This fork holds a pipe camera's barrel and rolls with it. Datum: the roll housing's face on the roll axis; z forwards, y along the pan axis.
- Roll housing: 38 mm spigot, 8.5 long; M3 at x ±21.5, y ±12.5.
- Barrel: flats at y ±26.7; pans 120° each way about z 93, sweeping 54.4 behind it.
- Each pan end: 17 × 23 × 4 bearing from y 30.1, 1.78 X-ring inside it on a 17 mm trunnion.
- Sealed covers on y ±32.5: M2.5 at (x, z) ±24, 6; ±29.5, 41; ±29.5, 79; ±20.9, 113.9.
- +y: motor mount 44 × 13 × 3.5 at z 27.4, M2 at x ±18; 3 mm pins at z 53, 107.5.
- −y: 13 mm motor along z to 62.5, at x 6.3, y −36; M2 at ±18, 22 and −11.2, 39/70.
- M8 × 1 valve facing −x, z 16.
- 100 N sideways at z 145; 1 bar; 50 yearly.

Seal bores and bearing seats must line up across both cheeks, so the fork is one block of 6061-T6, milled and anodised.

The base is 38 mm deep, which leaves 0.6 mm behind the sweeping barrel. A 28 × 28.5 mm window runs through it from cover to cover, for the pan motor and the leads. Hollows in its front corners keep them out of the picture when the camera looks back.

The cheeks are 5.5 mm thick and 54 mm apart, 0.3 mm clear of each flat. A pocket for the roll motor leaves 2 mm of one. Even if that cheek took the whole 100 N, and counting only the 45 mm of width beside pocket, groove and screw holes, it would see about 46 MPa.

Each bearing slides into a 23.04 mm seat. Inside it a 20.1 mm bore takes the X-ring, with a 20° lead-in so that the ring isn't cut, and a 0.6 mm lip keeps grit out.

The part in build123d (millimetres):

```python
"""Fork."""

import math
from build123d import *

PITCH = {1.6: 0.35, 2: 0.4, 2.5: 0.45, 3: 0.5, 4: 0.7, 5: 0.8, 6: 1}
RUN = 0.04
GRIP = 0.02
GROOVE_W = 2
GROOVE_DEPTH = 1.15
GROOVE_OUT = 2.25
FORK_X, FORK_BASE, FORK_BEVEL, CHEEK_X, CHEEK_IN, CHEEK_ROOT, SEAT_Y, PAN_Z = 37.5, 38, 2.5, 34, 27, 4.2, 32.5, 93
DOME_R = math.hypot(CHEEK_X, SEAT_Y)
SCALLOP_R, SCALLOP_DEPTH, SCALLOP_LEAN = 35, 7, 41
VALVE_RECESS_D, VALVE_RECESS_X, VALVE_RECESS_Z = 29, 28.5, 16
CHEEK_SCREW_R = 29.5
CHEEK_SCREWS = [(side * x, z) for side in (-1, 1) for x, z in ((24, 6), (CHEEK_SCREW_R, 41), (CHEEK_SCREW_R, 79), (CHEEK_SCREW_R / 2**0.5, PAN_Z + CHEEK_SCREW_R / 2**0.5))]
FORK_ROOM, CHEEK_ROOMS = (14, 6.5, 35), ((23.5, 6), (18.5, 8.5), (13.5, 10.5), (7.5, 12.5))  # half width, back, front; half width, depth
HEAD_M = 0.5
PINION_TEETH = 18
ROLL_TEETH = (32, 64)
PAN_TEETH = (88, 72)
ROLL_LEAN = 10
PAN_LEAN = 15
MOUNT_Z = 15
MOUNT_T = 3.5
MOUNT_SCREW_X = 18
MOUNT_SCREW_Z = 22
HEAD_MOTOR_D = 13
HEAD_MOTOR_L = 44
PAN_STOP_PIN = 3
HEAD_PIN = (3, 3.4, 4, 4.6)  # pressed end and journal: diameter, length
ROLL_SPIGOT = 38
ROLL_SCREWS = [(x, y) for x in (-21.5, 21.5) for y in (-12.5, 12.5)]
PAN_BEARING = (17, 23, 4)
PAN_BEARING_Y = 30.1
PAN_STOP_R = 14.5
PAN_STOP_DEPTHS = (2.6, 2)
PAN_GLAND = 20.1
PAN_LIP = 0.6
PAN_GLAND_LEAD, PAN_GLAND_ANGLE = 0.9, 20  # the X-ring's lead-in (ISO 3601-2), wider at its mouth than the free ring
HEAD_BOARD_AT = (-12.25, 54)
HEAD_BOARD_HOLES = [(1, -15), (1, 16)]
PAN_GLAND_MOUTH = PAN_GLAND + 2 * PAN_GLAND_LEAD * math.tan(math.radians(PAN_GLAND_ANGLE))


def polar(r, angle):
    return r * math.cos(math.radians(angle)), r * math.sin(math.radians(angle))


ROLL_MOTOR_AT = polar(HEAD_M * (sum(ROLL_TEETH) + ROLL_TEETH[0] + PINION_TEETH) / 2, ROLL_LEAN - 90)
PAN_IDLER_Z = PAN_Z - HEAD_M * sum(PAN_TEETH) / 2
PAN_MOTOR_X, PAN_MOTOR_BACK = polar(HEAD_M * (PAN_TEETH[0] + PINION_TEETH) / 2, 90 - PAN_LEAN)
PAN_MOTOR_Z = PAN_IDLER_Z - PAN_MOTOR_BACK
DOWN = (0, 0, -1)


def facing(point, way):
    """The place of a hole's mouth or a screw's seat on a face that looks that way."""
    return Location(Plane(origin=point, z_dir=way))


def outline(*corners):
    """A closed outline through (x, y) or (x, y, corner radius)."""
    with BuildSketch() as sketch:
        Polygon(*[corner[:2] for corner in corners], align=None)
        for x, y, radius in (corner for corner in corners if len(corner) == 3):
            fillet(sketch.vertices().sort_by_distance((x, y, 0))[0], radius)
    return sketch.sketch


def disc(d):
    with BuildSketch() as sketch:
        Circle(d / 2)
    return sketch.sketch


def grown(shape, by):
    """An outline moved outward all round."""
    return Face(shape.face().outer_wire().offset_2d(by))


def half_section(*corners):
    """The half section of a round piece through (diameter, z) or (diameter, z, chamfer)."""
    points, cut_points = [Vector(corner[0] / 2, corner[1]) for corner in corners], []
    for k, (point, corner) in enumerate(zip(points, corners)):
        neighbours = (points[k - 1], points[(k + 1) % len(points)])
        cut_points += [point + (other - point).normalized() * corner[2] for other in neighbours] if len(corner) == 3 else [point]
    with BuildSketch(Plane.XZ) as sketch:
        Polygon(*cut_points, align=None)
    return sketch.sketch


def drilled(*steps, lead=0):
    """A stepped hole, (diameter, depth) by (diameter, depth), as a solid below z = 0."""
    corners, top = [(0, 0)], 0
    for d, depth in steps:
        corners += [(d + 2 * lead, 0), (d, -lead)] if lead and not top else [(d, top)]
        corners.append((d, top := -depth))
    with BuildPart() as hole:
        revolve(half_section(*corners, (0, top)), Axis.Z)
    return hole.part


def tapped(d, depth, *above, lead=0):
    """A blind tapped hole, drilled two pitches deeper than its thread."""
    return drilled(*above, (d, depth), (d - PITCH[d], depth + 2 * PITCH[d]), lead=lead)


def cut(tool, *places):
    with Locations(*places):
        add(tool, mode=Mode.SUBTRACT)


def ring_groove(room):
    """The O-ring groove that runs round a room."""
    return grown(room, GROOVE_OUT + GROOVE_W / 2) - grown(room, GROOVE_OUT - GROOVE_W / 2)


def cheek_room(half):
    """The room under a cheek cover: round about the pan axis, its rear corners cut off for the screws."""
    narrow, back = FORK_ROOM[0] + 0.5, FORK_ROOM[1]
    rear = [(narrow, back, 3.5), (half, back + (half - narrow) * 7 / 6, 3.5)] if half > narrow else [(half, back, 3.5)]
    with BuildSketch() as room:
        add(outline(*rear, (half, PAN_Z), (-half, PAN_Z), *[(-x, z, r) for x, z, r in reversed(rear)]))
        with Locations((0, PAN_Z)):
            Circle(half)
    return room.sketch


def cheek_plane(y):
    """A plane across y, on which a sketch's y is the piece's z."""
    return Plane.XZ.offset(-y)


SCALLOPS = {side: Pos(side * FORK_X, 0, FORK_BASE) * Rot(0, -side * SCALLOP_LEAN, 0) * Pos(side * (SCALLOP_R - SCALLOP_DEPTH), 0, 0) for side in (-1, 1)}

half, back, front = FORK_ROOM
with BuildPart() as gland_lead:
    revolve(half_section((0, 0), (PAN_GLAND_MOUTH, 0), (PAN_GLAND, -PAN_GLAND_LEAD), (0, -PAN_GLAND_LEAD)), Axis.Z)
with BuildPart() as fork:
    with BuildSketch():
        Circle(DOME_R)
        Rectangle(2 * FORK_X, 2 * SEAT_Y, mode=Mode.INTERSECT)
    extrude(amount=FORK_BASE)
    for side in (-1, 1):
        corner = outline((side * FORK_X, FORK_BASE - FORK_BEVEL), (side * FORK_X, FORK_BASE), (side * (FORK_X - FORK_BEVEL), FORK_BASE))
        extrude(Plane.XZ * corner, SEAT_Y, both=True, mode=Mode.SUBTRACT)
        with Locations(SCALLOPS[side]):
            Cylinder(SCALLOP_R, 40, mode=Mode.SUBTRACT)  # keeps the corner out of the camera's view when it looks back
    for side in (-1, 1):
        seat, inward = cheek_plane(side * SEAT_Y), (0, -side, 0)
        root = outline((side * CHEEK_IN, FORK_BASE + CHEEK_ROOT), (side * CHEEK_IN, FORK_BASE), (side * (CHEEK_IN - CHEEK_ROOT), FORK_BASE))
        extrude(Plane.YZ * (root - Pos(side * (CHEEK_IN - CHEEK_ROOT), FORK_BASE + CHEEK_ROOT) * disc(2 * CHEEK_ROOT)), CHEEK_X, both=True)
        with BuildSketch(seat):
            add(outline((-CHEEK_X, FORK_BASE), (CHEEK_X, FORK_BASE), (CHEEK_X, PAN_Z), (-CHEEK_X, PAN_Z)))
            with Locations((0, PAN_Z)):
                Circle(CHEEK_X)
        extrude(amount=SEAT_Y - CHEEK_IN, dir=inward)
        extrude(seat * ring_groove(cheek_room(CHEEK_ROOMS[0][0])), GROOVE_DEPTH, dir=inward, mode=Mode.SUBTRACT)
        cut(drilled((PAN_BEARING[1] + RUN, SEAT_Y - PAN_BEARING_Y), (PAN_GLAND, SEAT_Y - CHEEK_IN - PAN_LIP), (PAN_BEARING[0] + 0.3, SEAT_Y - CHEEK_IN), lead=0.3),
            facing((0, side * SEAT_Y, PAN_Z), (0, side, 0)))
        cut(gland_lead.part, facing((0, side * PAN_BEARING_Y, PAN_Z), (0, side, 0)))
        cut(tapped(2.5, 6), *[facing((x, side * SEAT_Y, z), (0, side, 0)) for x, z in CHEEK_SCREWS if z < FORK_BASE])
        cut(drilled((2.5, SEAT_Y - CHEEK_IN + 2)), *[facing((x, side * SEAT_Y, z), (0, side, 0)) for x, z in CHEEK_SCREWS if z > FORK_BASE])
    extrude(Plane.XZ * outline((-half, back, 4.2), (half, back, 4.2), (half, front, 4.2), (-half, front, 4.2)), SEAT_Y, both=True, mode=Mode.SUBTRACT)
    cut(drilled((ROLL_SPIGOT, 18), lead=0.6), facing((0, 0, 0), DOWN))
    cut(tapped(3, 7), *[facing(at, DOWN) for at in ROLL_SCREWS])
    cut(drilled((VALVE_RECESS_D, FORK_X - VALVE_RECESS_X), (8, FORK_X - VALVE_RECESS_X + 6), (7, FORK_X - half + 2)), facing((-FORK_X, 0, VALVE_RECESS_Z), (-1, 0, 0)))
    # upper cheek: the pan drive
    with BuildSketch(cheek_plane(SEAT_Y)):
        with Locations((0, PAN_MOTOR_Z)):
            RectangleRounded(44.2, 13.2, 3.2)
    extrude(amount=MOUNT_T, mode=Mode.SUBTRACT)
    cut(tapped(2, 5.5), *[facing((side * MOUNT_SCREW_X, SEAT_Y - MOUNT_T, PAN_MOTOR_Z), (0, 1, 0)) for side in (-1, 1)])
    cut(drilled((HEAD_PIN[0], 3.5), (HEAD_PIN[0] - 0.2, 4.1)), facing((0, SEAT_Y, PAN_IDLER_Z), (0, 1, 0)))
    cut(drilled((PAN_STOP_PIN - GRIP, PAN_STOP_DEPTHS[0]), (PAN_STOP_PIN - 0.2, PAN_STOP_DEPTHS[0] + 0.6)), facing((0, SEAT_Y, PAN_Z + PAN_STOP_R), (0, 1, 0)))
    # lower cheek: the roll drive and the board
    with BuildSketch(cheek_plane(-SEAT_Y)):
        with Locations((ROLL_MOTOR_AT[0], MOUNT_Z + HEAD_MOTOR_L - 9)):
            RectangleRounded(HEAD_MOTOR_D + 1, HEAD_MOTOR_L - 2, 3.2)
    extrude(amount=-MOUNT_T, mode=Mode.SUBTRACT)
    cut(tapped(2, 5.5), *[facing((side * MOUNT_SCREW_X, -SEAT_Y, MOUNT_SCREW_Z), (0, -1, 0)) for side in (-1, 1)])
    cut(tapped(2, 3.2), *[facing((HEAD_BOARD_AT[0] + x, -SEAT_Y, HEAD_BOARD_AT[1] + z), (0, -1, 0)) for x, z in HEAD_BOARD_HOLES])

result = fork.part
```
